The last lens group of a microscope objective needs a holder in the common barrel bore, at the point where a screw pokes through the barrel wall. Measure rearward from the back face of the holder ahead.

- Barrel bore 13 mm; play 0.01 mm at most.
- Spacer tube behind: front face at 8.0, a ring from 10.5 to 12.6 mm across.
- Cemented lens group: 7.98 mm diameter, loaded from the front and bonded; flat front rim at 0.18; rear face convex, radius 4.91 mm, rearmost point at 7.5.
- Screw tip: 1.6 mm diameter, centred at 4.0, reaching in to 6.3 mm from the axis. The holder's angle in the barrel is not controlled.
- Axial load 100 N.
- Stray light to be absorbed.
- Make 20,000 a year.

Since the holder can sit at any angle, a local pocket for the screw would need aligning. A waist all round does not. It is 11 mm across and 4 mm wide, centred on the screw, and clears the tip by 0.8 mm. Its wall is 1.5 mm, and 100 N over 45 mm² gives 2.2 MPa.

That leaves a 2 mm land of 12.99 mm at each end, as far apart as the 8 mm length allows, to keep the cell square in the bore. It is turned from brass C360, both faces finished, and blackened.

The 8 mm seat gives the lens 0.02 mm for adhesive and truing. The lens rests on the edge of a 7.6 mm opening. Its rear face has curved forward 1.80 mm there, so the ledge is 5.70 mm behind the front face. A 0.15 mm chamfer leads the lens in.

The model, in CadQuery:

```python
"""Rear cell, standing on its rear face: Z = 0 lies 8.0 behind the holder ahead, and +Z points forward to it."""

import math
import cadquery as cq

TIP_Z = 49.2
EDGE = 0.2  # broken edges
CELL_PLAY = 0.01  # off the fine-turned rim of a cell, which is graded to its bore
CELL_BORE = 13
NEST_FLOOR = 1.7
SHIM_T = 0.1
MENISCUS_L = 2
DOUBLET_L = 4.8
TRIPLET_L = 6.5
FIELD_L = 6
REAR_L = 8
GROUP_SEAT = 8
GROUP_APERTURE = 7.6
SEAT_LEAD_IN = 0.15
REAR_WAIST_D, REAR_WAIST_W = 11, 4  # room for the guide screw's tip
REAR_RADIUS, REAR_DEPTH = -4.91, 28.6  # last lens face of the rear group
SHIM_Z = TIP_Z - NEST_FLOOR - SHIM_T
MENISCUS_Z = SHIM_Z - MENISCUS_L
DOUBLET_Z = MENISCUS_Z - DOUBLET_L
TRIPLET_Z = DOUBLET_Z - TRIPLET_L
FIELD_Z = TRIPLET_Z - FIELD_L
REAR_Z = FIELD_Z - REAR_L
CELL_D = CELL_BORE - CELL_PLAY


def sag(radius, d):
    """How far a lens face lies behind its vertex at diameter d."""
    return radius - math.copysign(math.sqrt(radius**2 - (d / 2)**2), radius)


# Height in its cell of the ledge on which the lens group rests
REAR_LEDGE = round(TIP_Z - REAR_DEPTH - sag(REAR_RADIUS, GROUP_APERTURE) - REAR_Z, 2)

# A stacking ring whose lens goes in from the front, onto a ledge
cell = (
    cq.Workplane("XY")
    .circle(CELL_D / 2)
    .extrude(REAR_L)
    .faces("<Z or >Z")
    .edges()
    .chamfer(EDGE)
    .faces(">Z")
    .workplane()
    .cboreHole(GROUP_APERTURE, GROUP_SEAT, REAR_L - REAR_LEDGE)
    .faces(">Z")
    .edges(cq.selectors.RadiusNthSelector(0))
    .chamfer(SEAT_LEAD_IN)
)

waist = (
    cq.Workplane("XY", origin=(0, 0, (REAR_L - REAR_WAIST_W) / 2))
    .circle(CELL_D)
    .circle(REAR_WAIST_D / 2)
    .extrude(REAR_WAIST_W)
)

result = cell.cut(waist)
```
